The black wheel caps of our pool robot need a three-armed accent, so that someone at the pool's edge can see the wheels turn. It also has to hide three openings in the cap.

Datum: wheel axis and the cap's flat face. The face is flat to 69 mm radius; beyond it a rim rises to 2 mm. There are three holes of 3.4 mm, 120° apart at 48 mm radius, through a 2.3 mm wall with free room behind. The openings are 10 mm wide, from 25 to 30.5 mm radius, each centred 14° clockwise of a hole.

The robot's flanks rub along pool walls, so stay within 3 mm of the face. It sees sun, chlorine and salt, and there is no paint line. We need 80,000 a year.

A flat star is enough: three arms to 69 mm radius, the full width of the flat face. The body between the arms is wide enough to cover the openings with about 2 mm to spare.

I injection mould it in blue ASA. The colour is in the material, shows against black and stands the sun.

It is 2.5 mm thick, so it stands 0.5 mm above the cap's rim and will touch a wall first. A 1.5 mm chamfer along the top edges lets it glance off. A thinner star would sit below the rim but leave less edge to chamfer.

Three 3 mm pegs drop into the 3.4 mm holes. They locate the star while it is bonded and leave play for shrinkage. The pegs are hidden, so the mould feeds the plastic through one of them and the visible face has no gate mark.

CAD program (FreeCAD, mm):

```python
"""Wheel trim. The wheel's axis is z, pointing outward; the cap's flat face lies at z = 195."""

import math
import FreeCAD as App
import Part
from FreeCAD import Vector

CAP_Z = 195
STAR = [(27, 3), (69, 0), (56, -16)]  # radius and angle of one arm's corners
STAR_T = 2.5
STAR_PEG = (48, -10)
PEG_D = 3


def polar(radius, angle, z):
    return Vector(radius * math.cos(math.radians(angle)), radius * math.sin(math.radians(angle)), z)


def rise(corners, z0, z1):
    """One arm's corners, repeated for three arms at z0 and extruded to z1."""
    points = [polar(radius, angle - 120 * arm, z0) for arm in range(3) for radius, angle in corners]
    points.reverse()  # counterclockwise, so the face looks up
    face = Part.Face(Part.makePolygon(points + points[:1]))
    return face.extrude(Vector(0, 0, z1 - z0))


star = rise(STAR, CAP_Z, CAP_Z + STAR_T)
top_edges = [e for e in star.Edges if e.BoundBox.ZMin > CAP_Z + STAR_T - 0.01]
star = star.makeChamfer(1.5, top_edges)
star = star.cut(rise([(17, 4), (40, -14)], CAP_Z + STAR_T - 0.5, CAP_Z + STAR_T))

radius, angle = STAR_PEG
pegs = [Part.makeCylinder(PEG_D / 2, 3, polar(radius, angle + 120 * k, CAP_Z - 3)) for k in range(3)]
star = star.multiFuse(pegs).removeSplitter()

result = star
Part.show(result)
```
